A valve stem slides through a stack of sealing rings, and this is the ring. Each valve takes eight, in groups of five and three, so 48,000 a year.

What it meets:
- a ground stem of 9.45 mm, sliding 14 mm every few minutes;
- a plain bore of 16 mm;
- at one end of each group, a 90° ridge on a mean diameter of 12.75 mm, with a 0.6 mm flat crest, reaching 1.0 mm past the sealing ring's face;
- at the other end, an 82° groove on the same diameter, 1.5 mm deep.

A spring presses the stack with 260 N. The rings must nest in each other, seal water, alcohol and steam at up to 16 bar and 180 °C, and take up their own wear without adjustment. Each may add at most 2.5 mm to the stack.

Steam, alcohol and a sliding stem point to PTFE, here with carbon against creep. The ring is turned from tube.

It has to turn axial force into radial sealing. One face has an 82° groove, 1.5 mm deep; the other has a 90° ridge. The wider ridge touches the next groove at its mouth and wedges the two lips apart, so the spring follows their wear. The crest is cut flat, 0.6 mm wide, and stays 0.5 mm clear of the next groove's bottom.

The lips are 9.15 mm inside and 16.3 mm outside when free, 0.15 mm a side into stem and bore, so they seal before pressure arrives. They end in lands about 0.5 mm wide, as a knife edge would not survive turning. Over 0.8 mm the lips taper to a heel of 9.7 and 15.8 mm, which doesn't rub. Each ring adds 2 mm to the stack.

The part in FreeCAD (millimetres):

```python
"""Chevron."""

from math import radians, tan

import FreeCAD as App
import Part
from FreeCAD import Vector

PACKING_D = 16
GUIDE_D = 9.5
STEM_D = 9.45
CHEVRON_T = 2
VEE = 1.5
VEE_ANGLE = 82
CREST = 0.3


def outline(points):
    """Half section of a round piece from corners (diameter, height)."""
    corners = [Vector(d / 2, 0, z) for d, z in points]
    return Part.Face(Part.makePolygon(corners + corners[:1]))


VEE_D, VEE_W = (GUIDE_D + PACKING_D) / 2, VEE * tan(radians(VEE_ANGLE / 2))
GROOVE = [(VEE_D - 2 * VEE_W, 0), (VEE_D, VEE), (VEE_D + 2 * VEE_W, 0)]


def ridge(z, bore, outside):
    """A ridge that carries the next ring's face at the height z."""
    return [(d, z + VEE_W - abs(d - VEE_D) / 2) for d in (outside, VEE_D + 2 * CREST, VEE_D - 2 * CREST, bore)]


HEEL_BORE, HEEL_D, LIP_L = STEM_D + 0.25, PACKING_D - 0.2, 0.8  # the heel stands clear of stem and bore, so that only the lips rub
CHEVRON_BORE, CHEVRON_D = STEM_D - 0.3, PACKING_D + 0.3  # drawn free: the lips press on both
CHEVRON_BACK = [(CHEVRON_D, 0), (HEEL_D, LIP_L), *ridge(CHEVRON_T, HEEL_BORE, HEEL_D), (HEEL_BORE, LIP_L), (CHEVRON_BORE, 0)]
points = [*GROOVE, *CHEVRON_BACK]

result = outline(points).revolve(Vector(0, 0, 0), Vector(0, 0, 1), 360)
Part.show(result)
```
